A servo motor hangs from its machine by this piece, which also carries the front bearing. All depths run rearward from the mounting face. The machine has a 95 mm recess, 3 mm deep, and four M8 bolts on a 115 mm circle, on the diagonals. The motor's housing meets the piece at 10.16, with an 89 H7 seat 10.5 deep that needs an O-ring, and M4 threads at (±45, ±28) and (±28, ±45) from the axis.

The bearing is 20 x 47 x 14, lies from 6.5 to 20.5 and must be held both ways; a 7 mm lip seal may be added in front of it. It brings 640 N sideways at up to 5,000 rpm, and the motor's torque peaks at 19.8 N m. The winding's resin begins at 24. There is 110 mm of width, and we build 6,000 a year.

The ribs and pockets would be slow to mill 6,000 times a year, so the piece is die-cast in A380 and turned only where it fits something. A square of 98.3 mm holds the bolt holes in its corners; a round flange would not fit the width.

The bearing goes in from the front against a lip of 41 mm bore, and a circlip groove closes the seat. The seat is 47.02, which leaves a film for retaining compound. The lip ends at 23, 1 mm short of the resin. Ahead of the circlip there is room for the seal.

Four pockets, with floors at 17, keep the walls even, and diagonal ribs tie the hub to the pilot ring. The hub widens by a cone, so that about 5.5 mm of metal stands behind the circlip groove. The eight M4 heads sit in pockets 6 mm deep, 2 mm under the mounting face.

The part in CadQuery (millimetres):

```python
"""Front shield."""

import math
import cadquery as cq

FRAME = 98.3  # across the flats of flange and housing
HALF = FRAME / 2
LEAD_IN = 0.5
STOCK = 0.5  # left on a die casting's machined faces
DRAFT, CORE_DRAFT, CAST_RADIUS = 1.5, 2, 0.7  # die castings: outside, inside, and in their corners
CLEARANCE_HOLES = {2.5: 2.7, 3: 3.4, 4: 4.5}
FLANGE_T = 10.16
SPIGOT_SEAT = 89
SPIGOT_D = SPIGOT_SEAT - 0.01  # H7/h6: the spigots centre the rotor in the stator
O_GROOVE_D, O_GROOVE_W, O_GROOVE_OFF = 86.6, 2, 2  # 20% squeeze; its place from the joint face
SCREW_FAR, SCREW_NEAR = 45, 28
FRONT_SCREWS = [(sx * x, sy * y) for x, y in ((SCREW_FAR, SCREW_NEAR), (SCREW_NEAR, SCREW_FAR)) for sx in (1, -1) for sy in (1, -1)]
SHIELD_SCREW = 4
BOLT_CIRCLE, BOLT_HOLE, BOLT_CORE = 115, 10, 9
PILOT_D, PILOT_H = 95, 2.8  # j6
EAR_R = 7.5
FLANGE_STOCK = 0.8  # on the flange's rear face, where the gate lies
NOTCH_R, NOTCH_DEPTH, NOTCH_START = 4, 6, 18.5  # the screw pockets; their slanted wall meets the edge at NOTCH_START
POCKET_INNER, POCKET_OUTER, POCKET_FLOOR = 28, 41.5, 17
RIB_W = 9
HUB_R, HUB_CONE_FROM, HUB_CONE_TO = 30.3, 1, 4.5
EJECTOR_R, EJECTOR_OUT, EJECTOR_SIDE, EJECTOR_SUNK = 2.2, 39, 6.3, 0.4
CUP_END = 20
RIB_CORE_OUT, RIB_CORE_L, RIB_CORE_W, RIB_CORE_DEPTH = 35.5, 11, 6.4, 17.5
PIN_CORE_D, PIN_CORE_OUT, PIN_CORE_ANGLES, PIN_CORE_DEPTH = 3.6, 47.2, (18, 39, 51, 72), 8  # under the housing's end
LIP_D, LIP_END, LIP_HUB_R = 41, 23, 27
MOUTH_CHAMFER = 1.3
FRONT_BEARING, FRONT_BEARING_AT = (20, 47, 14, 29.5), 6.5  # 6204-2RS, located; its bore also takes the optional 20 x 47 x 7 lip seal
FRONT_SHOULDER_AT = FRONT_BEARING_AT + FRONT_BEARING[2]
FRONT_SEAT = FRONT_BEARING[1] + 0.02  # the outer ring is bonded in with retaining compound for 200 C, which takes up its end play and holds when the seat is hot
BORE_CLIP_GROOVE = 49.5
BORE_CLIP_SLOT = 1.85


def polar(radius, angle):
    return radius * math.cos(math.radians(angle)), radius * math.sin(math.radians(angle))


def turned(point, angle):
    x, y = polar(1, angle)
    return point[0] * x - point[1] * y, point[0] * y + point[1] * x


def slope(length, angle):
    return length * math.tan(math.radians(angle))


def half_section(*points):
    """The outline through (radius, z) points, to be revolved about z."""
    return cq.Workplane("XZ").polyline(points).close()


def outline(corners):
    """The outline through (x, y, corner radius) points."""
    flat = cq.Sketch().polygon([corner[:2] for corner in [*corners, corners[0]]])
    for x, y, radius in corners:
        if radius:
            flat = flat.vertices(cq.selectors.NearestToPointSelector((x, y, 0))).fillet(radius).reset()
    return flat


def blind_pocket(mouth, depth):
    """What a die's core leaves: drafted walls, and a radius at the floor."""
    return mouth.extrude(depth, taper=CORE_DRAFT).faces(">Z").edges().fillet(CAST_RADIUS)


def flange_face(side):
    """The flange at the floor of its eight screw pockets."""
    edge = side / 2
    reach = math.hypot(edge - SCREW_FAR, SCREW_NEAR - NOTCH_START)
    lean = math.atan2(edge - SCREW_FAR, SCREW_NEAR - NOTCH_START) + math.asin(NOTCH_R / reach)
    top = SCREW_NEAR + NOTCH_R
    eighth = [(edge, NOTCH_START, 1.5), (edge - (top - NOTCH_START) * math.tan(lean), top, NOTCH_R), (edge, top, 1.5)]
    quarter = [*eighth, (edge, edge, EAR_R - HALF + edge), *[(y, x, radius) for x, y, radius in reversed(eighth)]]
    return outline([(*turned(corner, 90 * k), corner[2]) for k in range(4) for corner in quarter])


def flange_pockets():
    """The four pockets between pilot ring, hub and diagonal ribs."""
    pockets = (
        cq.Sketch()
        .circle(POCKET_OUTER)
        .circle(POCKET_INNER, mode="s")
        .rect(FRAME, RIB_W, angle=45, mode="s")
        .rect(FRAME, RIB_W, angle=135, mode="s")
        .clean()
    )
    pockets = pockets.vertices().filter(lambda v: math.hypot(v.X, v.Y) > HUB_R).fillet(3).reset()
    pockets = pockets.vertices().filter(lambda v: math.hypot(v.X, v.Y) < POCKET_INNER + 0.1).fillet(1.5).reset()
    return cq.Workplane("XY", origin=(0, 0, -PILOT_H - STOCK)).placeSketch(pockets)


def front_shield_casting():
    front, parting = -PILOT_H - STOCK, FLANGE_T + FLANGE_STOCK
    pilot, spigot, bore, lip = PILOT_D / 2 + STOCK, SPIGOT_D / 2 + STOCK, FRONT_BEARING[1] / 2 - STOCK, LIP_D / 2 - STOCK
    shoulder = FRONT_SHOULDER_AT - STOCK
    casting = (
        cq.Workplane("XY")
        .placeSketch(cq.Sketch().rect(FRAME, FRAME).vertices().fillet(EAR_R).reset())
        .extrude(parting - NOTCH_DEPTH, taper=DRAFT)
        .rotate((0, 0, 0), (1, 0, 0), 180)
        .translate((0, 0, parting))
    )
    casting = casting.union(
        cq.Workplane("XY")
        .placeSketch(flange_face(FRAME - 2 * slope(parting - NOTCH_DEPTH, DRAFT)))
        .extrude(NOTCH_DEPTH + STOCK, taper=DRAFT)
        .rotate((0, 0, 0), (1, 0, 0), 180)
        .translate((0, 0, NOTCH_DEPTH))
    )
    # pilot ring in front; spigot, cup and bearing lip behind
    casting = casting.union(half_section((0, front), (pilot, front), (pilot + 0.15, -STOCK), (0, -STOCK)).revolve())
    rear = outline([(0, parting, 0), (spigot + 0.3, parting, 0), (spigot, CUP_END, 0), (LIP_HUB_R + 2, CUP_END, 2 * CAST_RADIUS), (LIP_HUB_R, LIP_END, 2 * CAST_RADIUS), (0, LIP_END, 0)])
    casting = casting.union(cq.Workplane("XZ").placeSketch(rear).revolve())
    casting = casting.cut(blind_pocket(flange_pockets(), POCKET_FLOOR - front))
    casting = casting.union(half_section((0, HUB_CONE_FROM), (POCKET_INNER, HUB_CONE_FROM), (HUB_R, HUB_CONE_TO), (HUB_R + 0.4, POCKET_FLOOR - 1), (HUB_R + 1.4, POCKET_FLOOR), (0, POCKET_FLOOR)).revolve())
    casting = casting.union(
        cq.Workplane("XY", origin=(0, 0, EJECTOR_SUNK - PILOT_H))
        .pushPoints([turned((EJECTOR_OUT, side), 45 + 90 * k) for k in range(4) for side in (EJECTOR_SIDE, -EJECTOR_SIDE)])
        .circle(EJECTOR_R + slope(EJECTOR_SUNK, DRAFT))
        .extrude(POCKET_FLOOR + 1 + PILOT_H - EJECTOR_SUNK, taper=-DRAFT)
    )
    # the ribs and the flange's heavy places are cored from behind
    rib_core = (
        cq.Workplane("XY")
        .slot2D(RIB_CORE_L, RIB_CORE_W)
        .extrude(RIB_CORE_DEPTH + LIP_END - CUP_END, taper=CORE_DRAFT)
        .rotate((0, 0, 0), (1, 0, 0), 180)
        .translate((RIB_CORE_OUT, 0, LIP_END))
    )
    for angle in (45, 135, 225, 315):
        casting = casting.cut(rib_core.rotate((0, 0, 0), (0, 0, 1), angle))
    casting = casting.cut(
        cq.Workplane("XY", origin=(0, 0, parting - PIN_CORE_DEPTH))
        .pushPoints([polar(PIN_CORE_OUT, angle + 90 * k) for k in range(4) for angle in PIN_CORE_ANGLES])
        .circle(PIN_CORE_D / 2 - slope(PIN_CORE_DEPTH, 2 * DRAFT))
        .extrude(PIN_CORE_DEPTH, taper=-2 * DRAFT)
    )
    bearing_core = outline([(0, front, 0), (bore + 0.1, front, 0), (bore - 0.4, shoulder, CAST_RADIUS), (lip - 0.1, shoulder, 0), (lip + 0.1, LIP_END, 0), (0, LIP_END, 0)])
    casting = casting.cut(cq.Workplane("XZ").placeSketch(bearing_core).revolve())
    return casting.cut(
        cq.Workplane("XY", origin=(0, 0, -STOCK))
        .polarArray(BOLT_CIRCLE / 2, 45, 360, 4)
        .circle(BOLT_CORE / 2)
        .extrude(parting + STOCK, taper=3)
    )


pilot, spigot, bore, groove = PILOT_D / 2, SPIGOT_D / 2, FRONT_SEAT / 2, FLANGE_T + O_GROOVE_OFF
clip = FRONT_BEARING_AT - BORE_CLIP_SLOT
# turned: mounting face, pilot, joint face, spigot with its O-ring groove, bearing seat with its circlip groove
shield = front_shield_casting().intersect(
    half_section((bore + MOUTH_CHAMFER, -PILOT_H), (pilot - LEAD_IN, -PILOT_H), (pilot, LEAD_IN - PILOT_H), (pilot, 0), (FRAME, 0), (FRAME, FLANGE_T),
                 (spigot, FLANGE_T), (spigot, groove), (O_GROOVE_D / 2, groove), (O_GROOVE_D / 2, groove + O_GROOVE_W), (spigot, groove + O_GROOVE_W),
                 (spigot, CUP_END - 2 * LEAD_IN), (spigot - LEAD_IN, CUP_END), (spigot - LEAD_IN, LIP_END + 1), (LIP_D / 2, LIP_END + 1), (LIP_D / 2, FRONT_SHOULDER_AT),
                 (bore, FRONT_SHOULDER_AT), (bore, FRONT_BEARING_AT), (BORE_CLIP_GROOVE / 2, FRONT_BEARING_AT), (BORE_CLIP_GROOVE / 2, clip), (bore, clip),
                 (bore, MOUTH_CHAMFER - PILOT_H)).revolve()
)
shield = shield.cut(
    cq.Workplane("XY", origin=(0, 0, -PILOT_H))
    .polarArray(BOLT_CIRCLE / 2, 45, 360, 4)
    .circle(BOLT_HOLE / 2)
    .extrude(PILOT_H + LIP_END)
)
shield = shield.cut(
    cq.Workplane("XY", origin=(0, 0, -PILOT_H))
    .pushPoints(FRONT_SCREWS)
    .circle(CLEARANCE_HOLES[SHIELD_SCREW] / 2)
    .extrude(PILOT_H + LIP_END)
)

result = shield
```
